The hull and deck of a small plastic vessel meet edge to edge at z −28. At the port stern corner something inside must line them up and give both shells a face to be joined to. Datum: deck top, centreline, outside of the transom at the seam; x forward, y port (mm).
- Shells' inner face at the transom: x 3.0 at the seam, leaning to 3.4 at z −36 and 3.7 at z −14.
- Inner face at the side: y 312.0 at the seam, 311.3 at z −36, 308.5 at z −14. At z −36 it falls in more by the transom: 2 mm at the corner, nothing from about x 60 on.
- Inside corner radius: about 9 mm.
- It meets the next lengths of the joint at y 0 and at x 170.
- A bar under the deck starts at x 14, y 264–276, and reaches down to z −15.
- Salt water; wave loads on the seam. Ten a year.

No straight profile fits this corner. The transom leans both ways from the seam, the side curves in above it, and the bilge falls in below. At ten a year a mould doesn't pay, so the piece is sintered from PA12 powder, which takes the changing shape at no extra cost.

The outside is ruled through four levels from z −36 to −14, so 8 mm lies against the hull and 14 mm against the deck. Its corner radius is 9.5 mm at the seam and up to 11 mm elsewhere, so it never rides on the shells' own round. Along the side the foot doesn't quite follow the hull: it is drawn in 3 mm at the transom and runs straight from there to x 170. That leaves a gap of up to 2 mm at z −36, closing to nothing at the seam, which the adhesive must fill.

The inside is kept plain: upright faces at x 10 and y 302 with a 10 mm corner. That leaves 6 to 10 mm of thickness along the legs and up to 12 mm in the corner, stiff enough to pull two thin shells into line, and stays 4 mm clear of the bar. One leg runs to the centreline and the other to x 170, where the next lengths butt against it.

CAD program (FreeCAD, mm):

```python
"""Port lap."""

import math
import FreeCAD as App
import Part
from FreeCAD import Vector

LENGTH, BEAM = 2400, 630
SHELL = 3
SEAM_Z, RAIL_R, RAIL_DRAFT = -28, 26, 3
TRANSOM_DRAFT = 3
FLARE = 5
LAP_Z = (-48, -14)
LAP_KNEE_Z = -21
CORNER_LAP_L, CORNER_LAP_IN = 170, (10, 13, 10)  # inner faces, from the outside of the transom and of the side, and the radius between them
CORNER_LAP_LEVELS = [(-36, 3, 11), (SEAM_Z, 0, 9.5), (LAP_KNEE_Z, 0, 10), (LAP_Z[1], 0, 11)]  # z, how far the lap is drawn in at the transom to clear the bilge, corner radius
RAIL_Y = BEAM / 2 - RAIL_R / math.cos(math.radians(RAIL_DRAFT)) + (SEAM_Z + RAIL_R) * math.tan(math.radians(RAIL_DRAFT))


def inside_y(z):
    """The shells' inner face to port, near the seam."""
    if z > SEAM_Z:
        return RAIL_Y + math.sqrt((RAIL_R - SHELL) ** 2 - (z + RAIL_R) ** 2)
    return BEAM / 2 - SHELL / math.cos(math.radians(FLARE)) + (z - SEAM_Z) * math.tan(math.radians(FLARE))


def plan(x, y, z, fall, r):
    """The lap's outline at z, with its outer corner rounded."""
    slope = math.atan2(fall, CORNER_LAP_L - x)
    centre = Vector(x + r, y - fall - r * math.tan(math.pi / 4 - slope / 2), z)
    start, middle, end = [
        centre + Vector(r * math.cos(a), r * math.sin(a), 0)
        for a in (math.pi, 3 * math.pi / 4 + slope / 2, math.pi / 2 + slope)
    ]
    a, b, c = Vector(x, 0, z), Vector(CORNER_LAP_L, 0, z), Vector(CORNER_LAP_L, y, z)
    return Part.Wire([
        Part.makeLine(a, b),
        Part.makeLine(b, c),
        Part.makeLine(c, end),
        Part.Arc(end, middle, start).toShape(),
        Part.makeLine(start, a),
    ])


(aft, side, inner), lean = CORNER_LAP_IN, math.radians(TRANSOM_DRAFT)
plans = []
for z, fall, r in CORNER_LAP_LEVELS:
    x, y = SHELL / math.cos(lean) + abs(z - SEAM_Z) * math.tan(lean), inside_y(z)
    plans.append(plan(x, y, z, fall, r))
lap = Part.makeLoft(plans, True, True)

inside = Part.makeBox(LENGTH, BEAM - 2 * side, -LAP_Z[0], Vector(aft, side - BEAM / 2, LAP_Z[0]))
inside = inside.makeFillet(inner, [e for e in inside.Edges if e.BoundBox.ZLength > 1])
lap = lap.cut(inside).removeSplitter()

result = lap
Part.show(result)
```
